The roof of a benchtop instrument's lid joins a ready-bent skirt, 1.5 mm thick and 30 mm high, that runs round the front and both sides: 265 mm wide outside, 8 mm radius at the outer front corners, ending 420 mm from the front. It rests on four 10 mm bosses at 90 mm each side of the middle, 50 and 160 mm from the front, which are welded under it and take M4 screws from below, and closes the back against a rear panel whose face is 418.5 mm from the front and has M4 nuts 60 mm each side of the middle, 18 mm below the lid's upper face. No joint or screw may show from above or in front, a hand may lean on it with 50 N, and 40 are made a year.

Because the skirt covers only three sides, the top brings the fourth with it: one laser-cut sheet of 1.5 mm DC01 is folded down 31.5 mm at the rear, level with the skirt's lower edge. That needs one bend and leaves no seam along the back.

The front corners have the skirt's 8 mm radius, so the weld can be ground flush and disappears under powder paint. The rear fold is 261.8 mm wide, 0.1 mm short of the skirt on each side, and slips between its ends. To free the bend, the top is cut to the same width over its last 3 mm, which leaves a notch of 1.6 × 3 mm at each rear corner. Left open, these notches would show from above. So they are filled with weld, for which the skirt's upper edge is the floor, and ground flush before painting, at the back to the bend's outer radius of 3 mm. Two 4.5 mm holes in the fold meet the rear panel's nuts; the top itself has no holes.

The longest unsupported stretch is 260 mm, from the rear bosses to the back. There 50 N gives 50 × 260/4/99 = 33 MPa and about 1.2 mm of sag, even without help from the skirt.

CAD program (CadQuery, mm):

```python
"""Lid top. The top with the rear skirt; welded to the front skirt and ground flush.

x runs from the middle, y back from the front and z up from the skirts' lower edge.
HEIGHT, LID_Z and the heights in LID_SCREWS count from the bench.
"""

import cadquery as cq

CLEARANCE = {3: 3.4, 4: 4.5, 5: 5.5, 6: 6.6, 10: 11}
WIDTH, DEPTH, HEIGHT = 265, 420, 500
SHEET, BEND_R = 1.5, 1.5
LID_Z, LID_R = 468.5, 8
LID_SCREWS = [(x, 482) for x in (-60, 60)]
SIDES = (-1, 1)

top = HEIGHT - LID_Z
bend = BEND_R + SHEET  # outside radius

lid = (
    cq.Workplane("YZ")
    .moveTo(0, top)
    .lineTo(DEPTH - bend, top)
    .tangentArcPoint((DEPTH, top - bend), relative=False)
    .lineTo(DEPTH, 0)
    .lineTo(DEPTH - SHEET, 0)
    .lineTo(DEPTH - SHEET, top - bend)
    .tangentArcPoint((DEPTH - bend, top - SHEET), relative=False)
    .lineTo(0, top - SHEET)
    .close()
    .extrude(WIDTH / 2, both=True)
    .edges("|Z and <Y")
    .fillet(LID_R)
)

# the rear skirt folds down between the side skirts; the notches in the top are filled with weld and ground flush
notches = (
    cq.Workplane("XY")
    .pushPoints([(s * WIDTH / 2, DEPTH) for s in SIDES])
    .rect(2 * (SHEET + 0.1), 2 * bend)
    .extrude(HEIGHT)
)

screw_holes = (
    cq.Workplane("XZ", origin=(0, DEPTH, 0))
    .pushPoints([(x, z - LID_Z) for x, z in LID_SCREWS])
    .circle(CLEARANCE[4] / 2)
    .extrude(SHEET)
)

result = lid.cut(notches).cut(screw_holes)
```
